We need the piece that ties a syringe carrier to its vertical guide and drive belt. Datum: the needle's axis and tip, lift at rest; y rearwards, z up.

- Carrier: rear face at y = 16, x from -28 to 20.5. M3 threads at (x, z) = (9, 227) and (9, 241); 3 mm dowels at (16, 225) and (-8, 245).
- Guide block: mounting face at x = -21.3, 20 mm wide in y, centred on y = 33, z = 236; M3 threads 15 apart in y and 16 in z.
- Belt clamp: seats on a face at y = 44.5 and needs M3 threads at x = -17.3, z = 254.5 and 265.5.
- Home switch: detects a 2 mm pin at y = 40, z = 277; its body reaches x = -21.5 and passes the lift above z = 271.
- Cable clamp: M3 thread at x = 16.5, z = 236, facing rearwards.

The belt pulls with up to 29 N. Keep it light. 400 a year.

Three faces in two directions must stay true to each other, so I mill the bridge from one block of 6061 aluminium in two set-ups.

It is an L. A 7.3 mm plate lies on the guide block, and a 6 mm leg lies on the carrier's back. The plate carries on up to z = 282 as a narrower tab for the belt clamp's threads and the switch pin.

A 2 mm ledge bears on the guide block's front side, which sets the lift upright without adjustment. Two 3.03 mm holes take the carrier's dowels; the carrier's screws are countersunk from behind.

The plate's face would pass the home switch by only 0.25 mm. I relieve it by 1.5 mm above z = 271, which gives 1.75 mm.

Strength is no issue: 29 N at the needle, 19 mm from the leg's middle, twists its 30 × 6 mm section with under 2 N/mm².

The part in build123d (millimetres):

```python
"""Lift bridge. Ties the carrier to the Z block and the belt"""

import math
from build123d import *

PANEL = 1.21
CLEAR = {2: 2.4, 2.5: 2.9, 3: 3.4, 4: 4.5, 5: 5.5}
SINK_D = 6.8
GUIDES = {
    "MGN15H": (15, 10, 40, 3, 4.5, 32, 16, 4, 58.8, 25, 25),
    "MGN12H": (12, 8, 25, 3, 4.5, 27, 13, 3, 45.4, 20, 20),
    "MGN9H": (9, 6.5, 20, 3, 3.5, 20, 10, 2, 39.9, 16, 15),
    "MGN7C": (7, 4.8, 15, 2, 2.3, 17, 8, 1.5, 22.5, 8, 12),
}
BELT_PITCH = 2.5
BELT_WIDTH = 6
Z_TEETH = 24
CLAMP_LINE = 5
CLAMP_SCREW = 5.5
CLAMP_WEB = 2.5
FLAG_D = 2
RAIL_SEAT = 0.25
LEDGE = 2
DOWEL_SLIP = 3.03
TOWER_X = (-37, 24)
SPINE_T = 4.76
LINING = (TOWER_X[0] + PANEL, TOWER_X[1] - PANEL)
SPINE_FACE = LINING[0] + SPINE_T
RAIL_FACE = SPINE_FACE - RAIL_SEAT
CABLE_X = 16.5
BRIDGE_CLAMP = 236
Z_RAIL_Y = 33
Z_BLOCK_Z = 236
Z_BELT_X = -3
Z_BELT_Y = 50
Z_CLAMP = 260
Z_FLAG = (40, 277)
BRIDGE_X, BRIDGE_Z, BRIDGE_TOP, BRIDGE_LEG, BRIDGE_RELIEF = (RAIL_FACE + GUIDES["MGN9H"][6], -14), (220, 250), 282, 6, 1.5
BRIDGE_SCREWS, BRIDGE_PINS = [(9, 227), (9, 241)], [(16, 225), (-8, 245)]
LIFT_X = (-28, 20.5)
LIFT_Y = (11, 16)
PLANES = {"X": Plane.YZ, "Y": Plane.XZ, "Z": Plane.XY}
CUT = Mode.SUBTRACT


def about(middle, size):
    return (middle - size / 2, middle + size / 2)


def corners(at, along, across=None):
    return [(a, b) for a in about(at[0], along) for b in about(at[1], across or along)]


def across(axis, span):
    """The plane from which a feature runs along the axis through span."""
    return PLANES[axis].offset(-max(span) if axis == "Y" else min(span))


def outline(points):
    """A polygon; a third number rounds that corner."""
    with BuildSketch() as sketch:
        Polygon(*[p[:2] for p in points], align=None)
        for p in points:
            if len(p) > 2 and p[2]:
                fillet(sketch.vertices().sort_by_distance((p[0], p[1], 0))[0], p[2])
    return sketch.sketch


def pad(axis, sketch, span, mode=Mode.ADD):
    plane = across(axis, span)
    extrude(plane * sketch, abs(span[1] - span[0]), dir=plane.z_dir, mode=mode)


def prism(axis, points, span, mode=Mode.ADD):
    pad(axis, outline(points), span, mode)


def block(x, y, z, mode=Mode.ADD):
    with Locations((min(x), min(y), min(z))):
        Box(*(abs(b - a) for a, b in (x, y, z)), align=Align.MIN, mode=mode)


def rods(axis, spots, d, span, mode=Mode.ADD):
    with Locations(*[across(axis, span).location * Pos(*spot) for spot in spots]):
        Cylinder(d / 2, abs(span[1] - span[0]), align=(Align.CENTER, Align.CENTER, Align.MIN), mode=mode)


def holes(axis, spots, d, span):
    rods(axis, spots, d, span, CUT)


def sinks(axis, spots, face, way, d=SINK_D, angle=90):
    """Countersinks in the face at that level; way points into the metal."""
    deep = d / 2 / math.tan(math.radians(angle / 2))
    span = (face, face + way * deep)
    wide_first = (way > 0) != (axis == "Y")
    with Locations(*[across(axis, span).location * Pos(*spot) for spot in spots]):
        Cone(*((d / 2, 0) if wide_first else (0, d / 2)), deep, align=(Align.CENTER, Align.CENTER, Align.MIN), mode=CUT)


def pitch_radius(teeth):
    return teeth * BELT_PITCH / (2 * math.pi)


def belt_radius(teeth):
    """To the middle of the belt's thickness."""
    return pitch_radius(teeth) - 0.25


Z_BLOCK_SCREWS = corners((Z_RAIL_Y, Z_BLOCK_Z), *GUIDES["MGN9H"][:8:-1])
Z_CLAMP_X, Z_CLAMP_Y = Z_BELT_X - belt_radius(Z_TEETH), Z_BELT_Y - BELT_WIDTH / 2 - CLAMP_WEB
Z_CLAMP_SCREWS = [(Z_CLAMP_X - CLAMP_LINE, z) for z in about(Z_CLAMP, 2 * CLAMP_SCREW)]

with BuildPart() as bridge:
    (low, high), front = BRIDGE_Z, LIFT_Y[1]
    prism("X", [(front, low), (Z_CLAMP_Y, low, 2), (Z_CLAMP_Y, BRIDGE_TOP, 2), (28, BRIDGE_TOP, 2), (28, high, 6.5), (front, high)], BRIDGE_X)
    block((BRIDGE_X[1], LIFT_X[1]), (front, front + BRIDGE_LEG), BRIDGE_Z)
    block((BRIDGE_X[0] - LEDGE, BRIDGE_X[0]), (front, Z_RAIL_Y - GUIDES["MGN9H"][5] / 2), BRIDGE_Z)
    block((BRIDGE_X[0], BRIDGE_X[0] + BRIDGE_RELIEF), (front, Z_CLAMP_Y), (Z_FLAG[1] - 6, BRIDGE_TOP), CUT)  # passes the home switch
    holes("Y", [(CABLE_X, BRIDGE_CLAMP)], 3, (front, front + BRIDGE_LEG))
    holes("X", Z_BLOCK_SCREWS, CLEAR[3], BRIDGE_X)
    holes("X", [Z_FLAG], FLAG_D, BRIDGE_X)
    holes("Y", BRIDGE_SCREWS, CLEAR[3], (front, front + BRIDGE_LEG))
    sinks("Y", BRIDGE_SCREWS, front + BRIDGE_LEG, -1)
    holes("Y", BRIDGE_PINS, DOWEL_SLIP, (front, front + BRIDGE_LEG))
    holes("Y", Z_CLAMP_SCREWS, 3, (Z_CLAMP_Y - 10.5, Z_CLAMP_Y))

result = bridge.part
```
